- Make the rear shell of a humanoid's head. It covers the back and the lower sides; a face shell covers the front and crown.
- Datum: the head frame's rear face, on the centreline, at the height of the nodding axis; y backward, z up; mm.
- Fixing points: the frame is 6 thick, with 3.4 holes at x = 14 and −20, z = 44. Bosses of the face shell lie in front of it and take 7 of a 2.9 × 16 tapping screw.
- Face shell's edge, from the side (y, z): (−64, −88), (−44, 24), (−16, 56), (58, 70), (62, 132). Its three middle corners are rounded, to radii of 60, 50 and 12 in that order.
- The head's surface continues from the face: 128 wide, reaching 76 behind the datum.
- The neck enters from below and tips 30° each way. It needs an opening 76 wide, from y = −46 to 58, up to z = −6.
- Load: its own weight in landings of 33 m/s².
- Yearly need: 100.

Both shells can share the same two screws, since the frame's holes line up with bosses in the face. I run two 12 mm tubes from the helmet's rear skin to the frame. Each screw head seats 3 mm behind the frame, so a 16 mm screw passes 3 mm of helmet and 6 mm of frame, and 7 mm is left for the face. One pair of screws then clamps all three, and they are reached from behind.

The edge follows the face shell's line, moved 0.3 mm back and 0.3 mm down, so the painted edges don't rub. Below, the shell is cut away for the neck, and its rim behind the neck is squared off so that it doesn't end in a feather edge.

The skin is 2.5 mm of PA12. Powder printing forms the closed curve and the long inner tubes in one piece without tooling.

CAD program (CadQuery, mm):

```python
"""Helmet. The brief's datum lies at (0, -12, 468) here; the axes point the same way."""

import math
import cadquery as cq

NECK_Z = 468
WALL = 2.5
SEAM = 0.15
CLEARANCE = {2.5: 2.9, 3: 3.4, 4: 4.5, 5: 5.5, 6: 6.6}
STOUT_PILLAR = 12
HEAD_BAR, HEAD_PILLARS = (-18, -12, 26, 54), [(14, 44), (-20, 44)]
HEAD_MID = -15
SKULL = [(398, -28, 28, -82, 10, (2.2, 1.8), HEAD_MID), (420, -46, 46, -88, 28, (2.2, 1.8), HEAD_MID), (445, -57, 57, -93, 44, (2.3, 1.9), HEAD_MID), (472, -62, 62, -97, 55, (2.4, 2.1), HEAD_MID),
         (495, -64, 64, -98, 61, (2.4, 2.2), -6), (581, -64, 64, -96, 64, (2.4, 2.3), 14)]
CROWN = 70
DOME_POWER = 2.3
JAW = ((-85, 408), (55, 452))
NAPE = [(34, 445), (43, 454, 8), (56, 454), (56, 445)]  # squares the helmet's rim behind the neck
EAR = [(-76, 380), (-56, 492, 60), (-28, 524, 50), (46, 538, 12), (50, 600), (100, 600), (100, 380)]
JOWL = ((38, -28, 425), (58, -28, 434), (38, 22, 443))
CHEEK = ((22, -90, 466), (12, -84, 412), (52, -58, 462))
TEMPLE, TEMPLE_R = ((53, -108, 492), (73, -44, 580)), 30
UPRIGHT = cq.Plane((0, 0, 0), (0, 0, 1), (0, 1, 0))


def prism(corners):
    """A prism along X through corners (y, z). A third number rounds the corner."""
    solid = cq.Workplane("YZ", origin=(-100, 0, 0)).polyline([c[:2] for c in corners]).close().extrude(200)
    for y, z, radius in (c for c in corners if len(c) == 3):
        solid = solid.edges(cq.selectors.NearestToPointSelector((0, y, z))).fillet(radius)
    return solid


def section(x, y0, y1, z0, z1, n, mid):
    """The outline across X at x: y0 to y1 wide at height mid, z0 to z1 high. n: 2 an ellipse, 3 full, 6 nearly square."""
    y, half, edges = (y0 + y1) / 2, (y1 - y0) / 2, []
    for high, power in zip((z1 - mid, z0 - mid), n):
        turns = [k * math.pi / 200 for k in range(201)]
        rise = [abs(math.sin(t)) ** (2 / power) if 0 < k < 200 else 0 for k, t in enumerate(turns)]
        fine = [(y + half * math.copysign(abs(math.cos(t)) ** (2 / power), math.cos(t)), mid + high * r) for t, r in zip(turns, rise)]
        run = [0]
        for p, q in zip(fine, fine[1:]):
            run.append(run[-1] + math.dist(p, q))
        points = [fine[0]]
        for k in range(1, 12):
            s = run[-1] * k / 12
            i = sum(r <= s for r in run) - 1
            points.append([p + (q - p) * (s - run[i]) / (run[i + 1] - run[i]) for p, q in zip(fine[i], fine[i + 1])])
        points.append(fine[-1])
        ways = [cq.Vector(0, 0, way * high).normalized() * (run[-1] / 12) for way in (1, -1)]
        edges.append(cq.Edge.makeSpline([cq.Vector(x, *p) for p in points], tangents=ways, parameters=list(range(13)), scale=False))
    return cq.Wire.assembleEdges(edges)


def domed(row, depth):
    """Rows that close an end over depth."""
    x, y0, y1, z0, z1, n, mid = row
    y = (y0 + y1) / 2
    return [(x + depth * (1 - (1 - f ** DOME_POWER) ** (1 / DOME_POWER)), y + (y0 - y) * f, y + (y1 - y) * f, mid + (z0 - mid) * f, mid + (z1 - mid) * f, n, mid) for f in (0.08, 0.2, 0.3, 0.4, 0.5, 0.6, 0.7, 0.8, 0.87, 0.93, 0.97, 0.99, 1)]


def even(rows):
    """Rows at even steps, on curves that pass through the given ones and never overshoot them."""
    flat = [(*r[:5], *r[5], r[6]) for r in rows]
    steps = [math.hypot(b[0] - a[0], max(abs(v - u) for u, v in zip(a[1:5], b[1:5]))) for a, b in zip(flat, flat[1:])]
    rates = [[(v - u) / h for u, v in zip(a, b)] for a, b, h in zip(flat, flat[1:], steps)]
    slopes = [rates[0], *([2 * p * q / (p + q) if p * q > 0 else 0 for p, q in zip(a, b)] for a, b in zip(rates, rates[1:])), rates[-1]]
    out, count = [], min(max(round(sum(steps) / 15), 8), 24)
    for i in range(count):
        s, k = i * sum(steps) / (count - 1), 0
        while k < len(steps) - 1 and s > steps[k]:
            s, k = s - steps[k], k + 1
        t, h = s / steps[k], steps[k]
        r = [(1 + 2 * t) * (1 - t) ** 2 * a + t * (1 - t) ** 2 * h * p + t * t * (3 - 2 * t) * b + t * t * (t - 1) * h * q for a, b, p, q in zip(flat[k], flat[k + 1], slopes[k], slopes[k + 1])]
        out.append((*r[:5], (r[5], r[6]), r[7]))
    return out


def body(rows, at, wall, dome):
    """A smooth solid through rows, closed by a dome. With wall: the room inside it, which runs past the open end."""
    if wall:
        near = [(rows[max(k - 1, 0)], rows[min(k + 1, len(rows) - 1)]) for k in range(len(rows))]
        rows = [(r[0], *(r[i] + wall * math.hypot(1, (b[i] - a[i]) / (b[0] - a[0])) * (1 if i % 2 else -1) for i in range(1, 5)), *r[5:]) for r, (a, b) in zip(rows, near)]
    past = 1 if wall else 0
    first, last = (rows[0][0] - past, *rows[0][1:]), (rows[-1][0] - wall, *rows[-1][1:])
    rows = even([first, *rows[1:-1], *domed(last, wall - dome)[::-1]])
    return cq.Workplane(obj=cq.Solid.makeLoft([section(*r).moved(at.location) for r in rows]))


def facet(corners, inside, wall=0.0):
    """What lies beyond a plane, seen from the point inside, and wall short of it."""
    a, b, c = (cq.Vector(*corner) for corner in corners)
    normal = (b - a).cross(c - a).normalized()
    normal = normal * math.copysign(1, normal.dot(a - cq.Vector(*inside)))
    return cq.Workplane(cq.Plane(a, normal=normal)).workplane(offset=-wall).rect(1200, 1200).extrude(300 + wall)


def pillars(start, end, diameter):
    """Cylinders at the head's pillars, from start to end along -Y."""
    places = [(x, NECK_Z + z) for x, z in HEAD_PILLARS]
    return cq.Workplane("XZ", origin=(0, HEAD_BAR[1], 0)).workplane(offset=start).pushPoints(places).circle(diameter / 2).extrude(end - start)


def skull(wall=0.0):
    (front, low), (back, high) = JAW
    part = body(SKULL, UPRIGHT, wall, CROWN)
    part = part.cut(facet([(0, front, low), (0, back, high), (9, back, high)], (0, 0, 500), wall))
    for way in (1, -1):
        for corners in (CHEEK, JOWL):
            part = part.cut(facet([(way * x, y, z) for x, y, z in corners], (0, 0, 500), wall))
        start, end = (cq.Vector(way * x, y, z) for x, y, z in TEMPLE)
        part = part.cut(cq.Workplane(cq.Plane(start, normal=end - start)).workplane(offset=-60).circle(TEMPLE_R + wall).extrude(220))
    return part


room = skull(WALL).cut(pillars(-100, 0, STOUT_PILLAR))
neck_slot = cq.Workplane("XY", origin=(0, -6, 380)).rect(76, 104).extrude(82).edges("|Z").fillet(26)

# holes for screws whose heads lie grip short of the pillars' ends
grip, head = 3, 7
result = (
    skull()
    .cut(room)
    .intersect(prism(EAR).translate((0, 2 * SEAM, -2 * SEAM)))
    .cut(neck_slot)
    .cut(prism(NAPE))
    .cut(pillars(-grip - 1, 1, CLEARANCE[3]))
    .cut(pillars(-grip - 150, -grip, head))
)
```
